- Carries a brushless motor's rotor and drives a planetary gearbox. It runs in oil at 3,000 rpm.
- Datum: the front face of the front bearing; stations count toward the gearbox.
- Bearings: two type 6000 (10 × 26 × 8), at 0 to 8 and 58 to 66. Each needs a shoulder on its inner side.
- Rotor: 16 mm bore, 26 mm long, from 21 to 47, bonded on. It goes on from the front.
- Gearbox input: an 8 mm bore, 13 mm deep, that starts at 74, with a flat 3.05 mm from the axis.
- Torque: 0.7 N m continuous, 1.7 N m peak.
- Four a year.

Torque is small, so the neighbours' bores set the diameters and the order of assembly sets the steps. The thinnest part is the 7.96 mm end in the gearbox: without its flat, 16 × 1,700 / (π × 7.96³) = 17 MPa in shear. Stainless 316 carries that easily, even with the flat cut away.

The shaft is 86 mm long and turned from bar. From the front, a 10.01 mm seat is ground for a light press fit, then a 13 mm shoulder stops the bearing. The rotor slides over both onto a 15.96 mm seat, which leaves 0.04 mm for adhesive, and stops against a 19 mm collar at 47. Behind the collar, another 13 mm shoulder and a ground seat take the second bearing.

The driving flat is milled 3 mm from the axis, from 73 to the end. It goes 12 mm into the gearbox and stops 1 mm short of the bore's floor.

The model, in CadQuery:

```python
"""Rotor shaft. z runs toward the gearbox; the front bearing's front face is at z = -20, so the brief's stations are z + 20."""

import cadquery as cq

POD_FRONT = -24
PLUG_L = 12
ROTOR_AT = (1, 27)
WEB_AT = (38, 50)
GEARBOX_AT = (54, 103)
BEVEL = 0.5

ROTOR_BEARINGS = (POD_FRONT + PLUG_L - 8, WEB_AT[0])

front, back = ROTOR_BEARINGS
end = GEARBOX_AT[0] + 12

half_section = [
    (0, front),
    (5.005 - BEVEL, front),
    (5.005, front + BEVEL),
    (5.005, front + 8),
    (6.5, front + 8),
    (6.5, ROTOR_AT[0] - 1),
    (7.98 - BEVEL, ROTOR_AT[0] - 1),
    (7.98, ROTOR_AT[0] - 1 + BEVEL),
    (7.98, ROTOR_AT[1]),
    (9.5, ROTOR_AT[1]),
    (9.5, back - 3),
    (6.5, back - 3),
    (6.5, back),
    (5.005, back),
    (5.005, back + 9 - BEVEL),
    (5.005 - BEVEL, back + 9),
    (3.98, back + 9),
    (3.98, end - BEVEL),
    (3.98 - BEVEL, end),
    (0, end),
]
shaft = cq.Workplane("XZ").polyline(half_section).close().revolve(360, (0, 0), (0, 1))

# flat that drives the sun gear
flat = cq.Workplane("XY", origin=(3, 0, GEARBOX_AT[0] - 1)).box(2, 8, 14, centered=(False, True, False))

result = shaft.cut(flat)
```
